- A lift has a driven front shaft and a rear shaft. One rod on each side makes the rear one follow.
- Pin centres: 372 mm apart, at equal height.
- Each end holds a bronze bush of 20 mm outside diameter, pressed in, on a 16 mm pin.
- A fixed bridge plate crosses under the rod. At both ends of the stroke its top lies 9 mm below the line of the pins.
- Between the neighbouring pins and the rod's own pin heads there is room for 9 mm of thickness.
- Load: always tension, 2.5 kN a rod with the rated load centred. Allow 5 kN when it is not.
- 1200 a year; dry halls.

The rod only ever pulls, so it can be slender, and it has to be, because of the bridge. A shank 12 mm deep reaches 6 mm below the pins' line and leaves 3 mm of air. In 8 mm plate that is 96 mm², or 52 MPa at 5 kN.

The eyes are the weaker place. A radius of 15 mm round a 20 mm bore leaves 5 mm on each side, and 5000/(2 x 5 x 8) = 62 MPa. S355 carries that with a wide margin over many lifts.

Rolled 8 mm plate stays within the 9 mm of room, so I leave the faces as they are. The outline is laser-cut, with fillets where shank meets eye, and the two bores are reamed for the bushes. Their distance keeps the two shafts in step. The finish is black oxide, which adds next to nothing to the bores.

The part in FreeCAD (millimetres):

```python
"""Tie rod."""

import math

import FreeCAD as App
import Part
from FreeCAD import Vector

THIN = 8
SHAFTS = [(-268, 98), (104, 98)]
SMALL_EYE = 15


def bore(shape, diameter, z0, z1, points=((0, 0),)):
    tools = [Part.makeCylinder(diameter / 2, z1 - z0, Vector(x, y, z0)) for x, y in points]
    return shape.cut(tools)


def dog_bone(length, eye, width):
    radius = 15  # fillets between the eyes and the bar
    bar_y = width / 2
    cy = bar_y + radius
    cx = math.sqrt((eye + radius) ** 2 - cy ** 2)
    middle = (math.atan2(-cy, -cx) - math.pi / 2) / 2

    # Ends of the fillets on the eye, and their middle points
    eye_x = cx * eye / (eye + radius)
    eye_y = cy * eye / (eye + radius)
    mid_x = cx + radius * math.cos(middle)
    mid_y = cy + radius * math.sin(middle)

    # Clockwise from the upper side of the bar
    outline = [
        Part.LineSegment(Vector(cx, bar_y, 0), Vector(length - cx, bar_y, 0)),
        Part.Arc(Vector(length - cx, bar_y, 0), Vector(length - mid_x, mid_y, 0), Vector(length - eye_x, eye_y, 0)),
        Part.Arc(Vector(length - eye_x, eye_y, 0), Vector(length + eye, 0, 0), Vector(length - eye_x, -eye_y, 0)),
        Part.Arc(Vector(length - eye_x, -eye_y, 0), Vector(length - mid_x, -mid_y, 0), Vector(length - cx, -bar_y, 0)),
        Part.LineSegment(Vector(length - cx, -bar_y, 0), Vector(cx, -bar_y, 0)),
        Part.Arc(Vector(cx, -bar_y, 0), Vector(mid_x, -mid_y, 0), Vector(eye_x, -eye_y, 0)),
        Part.Arc(Vector(eye_x, -eye_y, 0), Vector(-eye, 0, 0), Vector(eye_x, eye_y, 0)),
        Part.Arc(Vector(eye_x, eye_y, 0), Vector(mid_x, mid_y, 0), Vector(cx, bar_y, 0)),
    ]
    return Part.Face(Part.Wire([curve.toShape() for curve in outline]))


def plate(sketch, thickness):
    return sketch.extrude(Vector(0, 0, thickness))


length = SHAFTS[1][0] - SHAFTS[0][0]
part = plate(dog_bone(length, SMALL_EYE, 12), THIN)
part = bore(part, 20, 0, THIN, [(0, 0), (length, 0)])

result = part
Part.show(result)
```
